- Gives a cable gland a flat seat on an actuator's round steel tube.
- Datum: the crown of the tube, 80 mm outside diameter, height measured outward.
- The gland screws into an M12 x 1.5 hole through the crown. The wall there is 2.5 mm, and the gland's thread is 10 mm long and must fill it.
- Gland underside: a flat hexagon, 16 across flats, with a 12 x 1.5 O-ring beneath it.
- A rubber gasket, 1 mm thick when squeezed, lies between saddle and tube.
- The gland's tightening is the only thing that holds the saddle.
- Splashing water and dust must stay out (IP54).
- 1,500 pieces a year.

The shape is a small block with a hollow underside, which a simple two-part mould gives in one shot. I use PA6-GF30 because the gland's clamping must not creep away.

The underside has a 41 mm radius: the tube's 40 plus the gasket. The footprint is 28 x 20 mm with 3 mm corners, so almost 4 mm of sealing land remains beside the gland's hole on the narrow sides. The top stands 4 mm above the crown. The gland's thread then passes 4 mm of saddle and gasket and still fills the 2.5 mm wall.

A counterbore of 15.6 x 1.2 holds the O-ring and squeezes its 1.5 mm cord by 20%. Under it 1.8 mm of plastic remains at the crown. The hexagon bears on the rim outside the counterbore. The outer sides have 1 degree of draft, the through-hole tapers from 12.4 mm, and the top edge is rounded 0.6.

The part in CadQuery (millimetres):

```python
"""Saddle. Origin on the tube's crown, X along the tube."""

import math
import cadquery as cq

TUBE_D = 80
GLAND_THREAD_D = 12
DRAFT = 1
SADDLE_L, SADDLE_W, SADDLE_H, SADDLE_CORNER = 28, 20, 4, 3
GASKET_T = 1
GLAND_SEAL_D, GLAND_SEAL_DEPTH = 15.6, 1.2

seat_r = TUBE_D / 2 + GASKET_T
foot = math.sqrt(seat_r ** 2 - (SADDLE_W / 2) ** 2) - TUBE_D / 2 - 0.2

outline = cq.Sketch().rect(SADDLE_L, SADDLE_W).vertices().fillet(SADDLE_CORNER)
tube = cq.Workplane("YZ", origin=(0, 0, -TUBE_D / 2)).circle(seat_r).extrude(SADDLE_L, both=True)
gland_hole = cq.Solid.makeCone(
    GLAND_THREAD_D / 2 + 0.1, GLAND_THREAD_D / 2 + 0.2, SADDLE_H + 1, pnt=cq.Vector(0, 0, -1)
)
gland_seal = (
    cq.Workplane("XY", origin=(0, 0, SADDLE_H))
    .circle(GLAND_SEAL_D / 2)
    .extrude(-GLAND_SEAL_DEPTH)
)

saddle = (
    cq.Workplane("XY", origin=(0, 0, foot))
    .placeSketch(outline)
    .extrude(SADDLE_H - foot, taper=DRAFT)
    .faces(">Z")
    .edges()
    .fillet(0.6)
    .cut(tube)
    .cut(cq.Workplane(obj=gland_hole))
    .cut(gland_seal)
)

result = saddle
```
